- Closes a hobby servo's gear room and carries the servo in its frame. 50,000 a year; dry, dusty use.
- Datum: lead end, centreline, and seam with the case below (40.7 × 20 mm).
- That case has a lip 1.8 high and 0.8 thick, set in 0.9. Four 2 mm thread-forming screws, 2.5 in from the sides, reach height 6.3.
- Output shaft: 6 mm, x = 10.3, in a 10 × 2.5 bearing from height 10.1. Its spline must be free above 14.5.
- Gear pins: x = 21.33 and 30.36, in 3.5 × 1.5 bushes with faces at 9.5.
- Gears: 17.3 across on the shaft, up to 6.75; 14.8 on the first pin, up to 9.35; on the second, 15.1 up to 1.65, 9.6 up to 6.35 and 4.4 up to 9.35.
- A 2.5 mm pin on the output gear, radius 5.7, heights 6.75 to 8.75, points to the lead end at neutral. Stop it at 94.5° each way against 137 N.
- Frame face: height 1.7; 4.5 mm grommets at 48.5 × 10, centred on the case, slid in from the ends.
- Label: 10.8 × 15.8, 0.15 thick, glued on top, centred at x = 27.7.

Seats for a bearing, two bushes and four screws, all facing the seam, suit a moulding with a straight pull along the shaft. I use PA6-GF30 for stiffness at the seats and ears.

The roof is 1.2 mm thick, a little less under the label and 0.7 under a wavy groove across the top. A rebate fits the lip with 0.05 mm a side. The bearing seat is 9.96 mm and the bush sockets 3.46, each 0.04 tight; a relief behind the bearing keeps the case off its inner ring.

Two posts hang from the roof to stop the pin. Each has a buttress behind it and a hollow of the pin's radius in its face. The pin bears on about 1.6 × 1.35 mm, so 137 N gives some 60 MPa; a flat face would see line contact.

The ears are 2.5 mm thick, with a rib in the middle, and 2.4 mm slots let the grommets in. A stepped boss round the shaft ends at height 14, which leaves the spline free.

CAD program (build123d, mm):

```python
"""Top case. x and y are the brief's; z runs up from the servo's base, which lies 25.4 below the seam."""

from collections import namedtuple
from functools import cache
from math import cos, radians, sin, tan
from build123d import *

CASE_LENGTH = 40.7
CASE_WIDTH = 20
CASE_CORNER = 0.8
CASE_MID = CASE_LENGTH / 2
DRAFT = 0.6
SKIN_DRAFT = 1
EDGE_ROUND = 0.25
SEAM_BREAK = 0.15  # the edge at the seam
DECK = 25.4  # the seam with the case below
SHOULDER = 37.1
SHOULDER_FRONT = (3.2, 34.7)  # x where the front slope begins, z where it ends
SHOULDER_REAR = (23.5, 33.4)  # the same for the long slope
SHOULDER_BLENDS = (3, 18)  # into the front slope and the long one
ROOF = 37.6
ROOF_WIDTH = 17.6
ROOF_DRAFT = 2
ROOF_FRONT = 2
ROOF_FRONT_LEAN = 20
ROOF_BACK = ((24.9, ROOF), (27, 35.9), (28.7, 33))  # radius about the output axis, z
WAVE_X = 21.5
WAVE_SWING = 1.5
WAVE_STEP = 3.7
WAVE_WIDTH = 1.1
CONE_FOOT_D, CONE_TOP_D, CONE_TOP, CONE_BLEND = 14.4, 11.2, 39, 0.8
DISC_D, CASE_HEIGHT = 10.2, 39.4
SHAFT_HOLE_D = 6.3
EAR_Z, EAR_THICK, EAR_LENGTH = 27.1, 2.5, 7
EAR_ROOT_WIDTH, EAR_TIP_WIDTH = 19.2, 18.7
MOUNT_PITCH = (48.5, 10)  # standard-size servo bay
MOUNT_HOLE_D, MOUNT_SLOT = 4.5, 2.4
EAR_RIB_LENGTH, EAR_RIB_WIDTH, EAR_RIB_LOW, EAR_RIB_HIGH, EAR_RIB_ROUND = 3.7, 1.7, 0.7, 1.2, 0.5
LABEL_X, LABEL_SIZE, LABEL_CORNER, LABEL_THICK, LABEL_ROOM = 27.7, (10.8, 15.8), 0.8, 0.15, 0.15
RELIEF_DEPTH = 1.7
Gear = namedtuple("Gear", "module teeth shift pressure backlash", defaults=(20, 0))
SHIFT, BACKLASH = 0.4, 0.04  # the backlash comes off the wheels, which leaves the pinions their tips
LAST_SHIFT, LAST_PRESSURE, LAST_BACKLASH = 0.2, 25, 0.015  # squat teeth, as the output gear is brass; each gear gives this backlash
FIRST_PINION, SECOND_WHEEL = Gear(0.3, 11, SHIFT), Gear(0.3, 49, -SHIFT, backlash=BACKLASH)
THIRD_PINION, OUTPUT_WHEEL = Gear(0.5, 11, LAST_SHIFT, LAST_PRESSURE, LAST_BACKLASH), Gear(0.5, 33, -LAST_SHIFT, LAST_PRESSURE, LAST_BACKLASH)
MESH_PLAY = 0.03  # each pair of shafts stands this much wider than its pitch circles, for the scatter of the moulded seats


def centres(pinion, wheel):
    return pinion.module * (pinion.teeth + wheel.teeth) / 2 + MESH_PLAY


OUTPUT_X = 10.3
CENTRE_X = OUTPUT_X + centres(THIRD_PINION, OUTPUT_WHEEL)
OUTER_X = CENTRE_X + centres(FIRST_PINION, SECOND_WHEEL)
TRAVEL = 90  # degrees that the controller drives each way
OVERTRAVEL = 4.5
FLOOR = 24  # of the gear room, sunk below the seam
END_PLAY, TOP_PLAY = 0.05, 0.15  # under each gear, and under the top case
PROUD = 0.1  # bushes and pinions stand out by this, as thrust faces
PRESS = 0.04
LEAD_IN = 0.3
BUSH_D, BUSH_LENGTH = 3.5, 1.5
FIRST_FACE, SECOND_FACE, THIRD_FACE, OUTPUT_FACE = 1, 1.2, 2, 4.5
WHEEL_GAP = 0.5  # between wheels that overlap, twice what they can float
DECK_BUSH_TOP = FLOOR + 2 * PROUD
FIRST_PINION_Z = DECK_BUSH_TOP + END_PLAY
FIRST_WHEEL_Z = FIRST_PINION_Z + PROUD
SECOND_WHEEL_Z = FIRST_WHEEL_Z + FIRST_FACE + WHEEL_GAP
THIRD_PINION_Z = SECOND_WHEEL_Z + SECOND_FACE + WHEEL_GAP
OUTPUT_TEETH_Z = THIRD_PINION_Z + PROUD
THIRD_WHEEL_Z = OUTPUT_TEETH_Z + OUTPUT_FACE + WHEEL_GAP
TRAIN_TOP = THIRD_WHEEL_Z + THIRD_FACE + PROUD
TOP_BUSH_Z = TRAIN_TOP + TOP_PLAY
BEARING_D = 10
BEARING_WIDTH = 2.5
RING_RELIEF_D = 9
RING_RELIEF = 0.3
UPPER_BEARING_Z = 35.5
STOP_PIN_D, STOP_PIN_LENGTH, STOP_PIN_DEPTH, STOP_RADIUS = 2.5, 5, 3, 5.7  # in line with a tooth
STOP_PIN_Z = OUTPUT_TEETH_Z + OUTPUT_FACE - STOP_PIN_DEPTH
SCREW_LENGTH = 30
SCREW_PILOT, SCREW_CLEARANCE, SCREW_TIP_ROOM = 1.7, 2.2, 0.6
SCREW_INSET = 2.5
SCREWS = [(x, side * (CASE_WIDTH / 2 - SCREW_INSET)) for x in (SCREW_INSET, CASE_LENGTH - SCREW_INSET) for side in (-1, 1)]
WALL = 1.2
RIB = 0.9
FIT = 0.05  # a side, between mouldings
INSIDE_ROUND = 0.4
PILLAR_R = 1.9  # round each case screw
LIP_INSET = 0.9
LIP_HEIGHT = 1.8
GEAR_ROOM_INSET = 1.1
BEARING_BOSS_D, BUSH_BOSS_D = 12.2, 5.4
STOP_POST, STOP_BUTTRESS, STOP_POST_Y, STOP_POST_GAP = (2.2, 4.2), (3.2, 1.2), 5.2, 0.4
STOP_CRADLE = 0.7  # depth of the hollow in which the pin lands
CEILING = TOP_BUSH_Z + BUSH_LENGTH


def level(z):
    return Plane.XY.offset(z)


def drafted(sketch, height, angle=DRAFT):
    """An extrusion along z, up or down, whose walls lean in from the sketch."""
    way = (0, 0, 1 if height > 0 else -1)
    with BuildPart() as part:
        extrude(sketch, abs(height), dir=way)
        walls = [f for f in part.faces() if abs(f.normal_at().Z) < 0.5]
        draft(walls, Plane(sketch.bounding_box().center(), z_dir=way), angle)
    return part.part


def disc(d, z, x=0, y=0):
    with BuildSketch(level(z)) as face:
        with Locations((x, y)):
            Circle(d / 2)
    return face.sketch


def pad(length, width, z, x=0, y=0, corner=0):
    with BuildSketch(level(z)) as face:
        with Locations((x, y)):
            RectangleRounded(length, width, corner) if corner else Rectangle(length, width)
    return face.sketch


def lead_in(d, z, way, x, y=0):
    """The cone that chamfers the mouth of a hole, which runs up (1) or down (-1) from z."""
    return drafted(disc(d + 2 * LEAD_IN, z, x, y), way * (LEAD_IN + PROUD), 45)


def plan(inset, z, corner=CASE_CORNER):
    """The case's outline, drawn in on all sides."""
    return pad(CASE_LENGTH - 2 * inset, CASE_WIDTH - 2 * inset, z, CASE_MID, corner=corner)


def corner_pads(length, width, corner, z):
    """Four fields that reach in from the case's corners."""
    with BuildSketch(level(z)) as fields:
        with Locations((CASE_MID, 0)), GridLocations(CASE_LENGTH, CASE_WIDTH, 2, 2):
            RectangleRounded(2 * length, 2 * width, corner)
    return fields.sketch


def room_plan(inset, z, pillar=PILLAR_R):
    """The inside of a case piece, between the four screw pillars."""
    reach = SCREW_INSET + pillar
    with BuildSketch(level(z)) as room:
        add(plan(inset, 0, 0))
        add(corner_pads(reach, reach, pillar, 0), mode=Mode.SUBTRACT)
        square = [v for v in room.vertices() if abs(v.X - inset) < 1e-6 or abs(v.X - CASE_LENGTH + inset) < 1e-6 or abs(v.Y) > CASE_WIDTH / 2 - inset - 1e-6]
        fillet(square, INSIDE_ROUND)
    return room.sketch


def side_view(*points):
    """A closed outline of (x, z) points."""
    with BuildSketch(Plane.XZ) as face:
        with BuildLine():
            Polyline(*points, close=True)
        make_face()
    return face.sketch


def polar(r, angle):
    return r * cos(angle), r * sin(angle)


def crown():
    """The pad round the shaft and the roof, parted by a wavy groove."""
    foot = ROOF_BACK[-1][1]
    height = ROOF - foot
    with BuildPart() as part:
        add(drafted(pad(CASE_LENGTH, ROOF_WIDTH + 2 * height * tan(radians(ROOF_DRAFT)), foot, CASE_MID), height, ROOF_DRAFT))
        front = side_view((0, foot), (ROOF_FRONT - height * tan(radians(ROOF_FRONT_LEAN)), foot), (ROOF_FRONT, ROOF), (0, ROOF))
        extrude(front, CASE_WIDTH, both=True, mode=Mode.SUBTRACT)
        with BuildSketch(Plane.XZ):
            with BuildLine():
                back = [(OUTPUT_X + r, z) for r, z in ROOF_BACK]
                ThreePointArc(*back)
                Polyline(back[-1], (OUTPUT_X, foot), (OUTPUT_X, ROOF), back[0])
            make_face()
        revolve(axis=Axis((OUTPUT_X, 0, 0), (0, 0, 1)), mode=Mode.INTERSECT)
        fillet(part.faces().sort_by(Axis.Z)[-1].edges(), EDGE_ROUND)
        with BuildSketch(level(foot)):
            with BuildLine():
                for side, x in ((1, WAVE_X), (-1, WAVE_X - WAVE_WIDTH)):
                    wave = [(x - WAVE_SWING * (k % 2), k * WAVE_STEP) for k in range(-2, 3)]
                    Spline(*wave, tangents=[(0, 1)] * len(wave))
                for side in (-1, 1):
                    near, far = side * 2 * WAVE_STEP, side * CASE_WIDTH / 2
                    Polyline((WAVE_X, near), (WAVE_X, far), (WAVE_X - WAVE_WIDTH, far), (WAVE_X - WAVE_WIDTH, near))
            make_face()
        extrude(amount=height, dir=(0, 0, 1), mode=Mode.SUBTRACT)
    return part.part


def ear_rib():
    root, tip, foot = CASE_MID - WALL, CASE_MID + EAR_RIB_LENGTH, EAR_Z + EAR_THICK
    with BuildPart() as rib:
        with BuildSketch(level(foot), mode=Mode.PRIVATE) as outline:
            with Locations((CASE_MID, 0)):
                SlotOverall(2 * EAR_RIB_LENGTH, EAR_RIB_WIDTH)
        add(drafted(outline.sketch, 2 * EAR_RIB_HIGH, 2 * ROOF_DRAFT))
        split(bisect_by=Plane((tip, 0, foot + EAR_RIB_LOW), z_dir=(EAR_RIB_HIGH - EAR_RIB_LOW, 0, EAR_RIB_LENGTH)), keep=Keep.BOTTOM)
        fillet(rib.faces().sort_by(Axis.Z)[-1].edges(), EAR_RIB_ROUND)
        split(bisect_by=Plane.YZ.offset(root))
    return rib.part


def ear():
    """A slotted mounting ear with its rib, pointing to +x from the case's middle."""
    root, tip = CASE_MID - WALL, CASE_MID + EAR_LENGTH
    with BuildPart() as part:
        with BuildSketch(level(EAR_Z), mode=Mode.PRIVATE) as outline:
            Polygon((root, -EAR_ROOT_WIDTH / 2), (tip, -EAR_TIP_WIDTH / 2), (tip, EAR_TIP_WIDTH / 2), (root, EAR_ROOT_WIDTH / 2), align=None)
            fillet(outline.vertices().group_by(Axis.X)[-1], CASE_CORNER)
        add(drafted(outline.sketch, EAR_THICK))
        fillet(part.edges().group_by(Axis.Z)[-1].sort_by(Axis.X)[1:], EDGE_ROUND)
        with BuildSketch(level(EAR_Z + EAR_THICK), mode=Mode.PRIVATE) as slots:
            with Locations(*[(MOUNT_PITCH[0] / 2, side * MOUNT_PITCH[1] / 2) for side in (-1, 1)]):
                Circle(MOUNT_HOLE_D / 2)
                Rectangle(EAR_LENGTH, MOUNT_SLOT, align=(Align.MIN, Align.CENTER))
        for slot in slots.sketch.faces():
            add(drafted(slot, -EAR_THICK), mode=Mode.SUBTRACT)
        add(ear_rib())
    return part.part


def shoulder_line(drop=0):
    """The side view of the shoulders, or of their underside."""
    (front_x, front_z), (rear_x, rear_z) = SHOULDER_FRONT, SHOULDER_REAR
    with BuildSketch(Plane.XZ) as face:
        Polygon((0, DECK), (CASE_LENGTH, DECK), (CASE_LENGTH, rear_z - drop), (rear_x, SHOULDER - drop),
                (front_x + drop / 3, SHOULDER - drop), (drop / 3, front_z - drop), (0, front_z - drop - WALL), align=None)
        for knee, blend in zip(face.vertices().group_by(Axis.Y)[-1].sort_by(Axis.X), SHOULDER_BLENDS):
            fillet(face.vertices().sort_by_distance(knee)[0], blend - drop)
    return face.sketch


@cache
def top_skin():
    """The top case before it is hollowed."""
    with BuildPart() as part:
        add(drafted(plan(0, EAR_Z), ROOF - EAR_Z, SKIN_DRAFT))
        extrude(plan(0, EAR_Z), DECK - EAR_Z)
        chamfer(part.edges().group_by(Axis.Z)[0], SEAM_BREAK)
        extrude(shoulder_line(), CASE_WIDTH, both=True, mode=Mode.INTERSECT)
        sharp = [e for e in part.edges() if e.bounding_box().min.Z > SHOULDER_REAR[1] - WALL and not (e.bounding_box().size.Y > ROOF_WIDTH and WALL < e.center().X < CASE_LENGTH - WALL)]
        fillet(sharp, EDGE_ROUND)
        add(crown())
        with BuildSketch(Plane.XZ) as boss:
            with Locations((OUTPUT_X, 0)):
                Polygon((0, ROOF), (CONE_FOOT_D / 2, ROOF), (CONE_TOP_D / 2, CONE_TOP), (DISC_D / 2, CONE_TOP), (DISC_D / 2, CASE_HEIGHT), (0, CASE_HEIGHT), align=None)
            fillet(boss.vertices().sort_by(Axis.X)[-2], CONE_BLEND)
        revolve(axis=Axis((OUTPUT_X, 0, 0), (0, 0, 1)))
        with Locations((CASE_MID, 0, 0)), PolarLocations(0, 2):
            add(ear())
        extrude(pad(*(size + 2 * LABEL_ROOM for size in LABEL_SIZE), ROOF, LABEL_X, corner=LABEL_CORNER), -LABEL_THICK, mode=Mode.SUBTRACT)
    return part.part


def gear_room():
    """The hollow of the top case: full width under the shoulders, narrower under the roof."""
    floor = DECK + LIP_HEIGHT
    with BuildPart() as vault:
        foot = ROOF_BACK[-1][1] - 2 * WALL
        start = OUTPUT_X - BEARING_D / 2
        add(drafted(pad(CASE_LENGTH, ROOF_WIDTH - 2 * RIB, foot, start + CASE_MID), CEILING - foot, ROOF_DRAFT))
        back = [(OUTPUT_X + r - WALL * 2 / 3, z - (ROOF - CEILING)) for r, z in ROOF_BACK]
        revolve(side_view((OUTPUT_X, CEILING), *back, (back[-1][0], foot), (OUTPUT_X, foot)), Axis((OUTPUT_X, 0, 0), (0, 0, 1)), mode=Mode.INTERSECT)
        extrude(shoulder_line(WALL), CASE_WIDTH, both=True)
        add(drafted(room_plan(GEAR_ROOM_INSET, floor), ROOF - floor), mode=Mode.INTERSECT)
    return vault.part


def stop_post(side):
    """A post with a buttress behind it, and a hollow of the pin's own radius in its face."""
    foot = OUTPUT_TEETH_Z + OUTPUT_FACE + STOP_POST_GAP
    ahead, y = polar(STOP_RADIUS, side * radians(180 - TRAVEL - OVERTRAVEL))
    face_x = OUTPUT_X + ahead + STOP_PIN_D / 2 - STOP_CRADLE
    spread = 2 * (STOP_PIN_Z + STOP_PIN_LENGTH - foot) * tan(radians(DRAFT))
    with BuildPart() as post:
        add(drafted(pad(*STOP_POST, CEILING, face_x + STOP_POST[0] / 2, side * (STOP_POST_Y + STOP_POST[1] / 2), INSIDE_ROUND), foot - CEILING))
        add(drafted(pad(*STOP_BUTTRESS, CEILING, face_x + STOP_CRADLE + STOP_BUTTRESS[0] / 2, side * (STOP_POST_Y + STOP_BUTTRESS[1]), INSIDE_ROUND), foot - CEILING))
        add(drafted(disc(STOP_PIN_D + spread, foot, OUTPUT_X + ahead, y), CEILING - foot), mode=Mode.SUBTRACT)
    return post.part


with BuildPart() as case:
    add(top_skin())
    add(gear_room(), mode=Mode.SUBTRACT)
    extrude(room_plan(LIP_INSET - FIT, DECK, PILLAR_R - FIT), LIP_HEIGHT, mode=Mode.SUBTRACT)  # rebate for the lip
    for side in (-1, 1):
        add(stop_post(side))
    # seat of the upper bearing
    add(drafted(disc(BEARING_BOSS_D, CEILING, OUTPUT_X), UPPER_BEARING_Z - LEAD_IN - CEILING, ROOF_DRAFT))
    seat, relief = (BEARING_D - PRESS) / 2, RING_RELIEF_D / 2
    mouth, shoulder = UPPER_BEARING_Z - LEAD_IN, UPPER_BEARING_Z + BEARING_WIDTH
    bore = [(0, mouth), (seat + LEAD_IN, mouth), (seat, UPPER_BEARING_Z), (seat, shoulder), (relief, shoulder), (relief, shoulder + RING_RELIEF),
            (SHAFT_HOLE_D / 2, shoulder + RING_RELIEF), (SHAFT_HOLE_D / 2, CASE_HEIGHT), (0, CASE_HEIGHT)]
    revolve(side_view(*[(OUTPUT_X + r, z) for r, z in bore]), Axis((OUTPUT_X, 0, 0), (0, 0, 1)), mode=Mode.SUBTRACT)
    # sockets of the two pin bushes
    for x in (CENTRE_X, OUTER_X):
        add(drafted(disc(BUSH_BOSS_D, CEILING, x), TOP_BUSH_Z + PROUD - CEILING, ROOF_DRAFT))
        extrude(disc(BUSH_D - PRESS, CEILING, x), -BUSH_LENGTH, mode=Mode.SUBTRACT)
        add(lead_in(BUSH_D - PRESS, TOP_BUSH_Z + PROUD, 1, x), mode=Mode.SUBTRACT)
    # pilot holes of the case screws
    for x, y in SCREWS:
        end = SHOULDER_FRONT[1] if x < CASE_MID else RELIEF_DEPTH + SCREW_LENGTH + SCREW_TIP_ROOM  # the taller pillars are cored on up
        add(drafted(disc(SCREW_PILOT + FIT, DECK, x, y), end - DECK), mode=Mode.SUBTRACT)
        add(drafted(disc(SCREW_CLEARANCE, DECK, x, y), LEAD_IN, 45), mode=Mode.SUBTRACT)

result = case.part
```
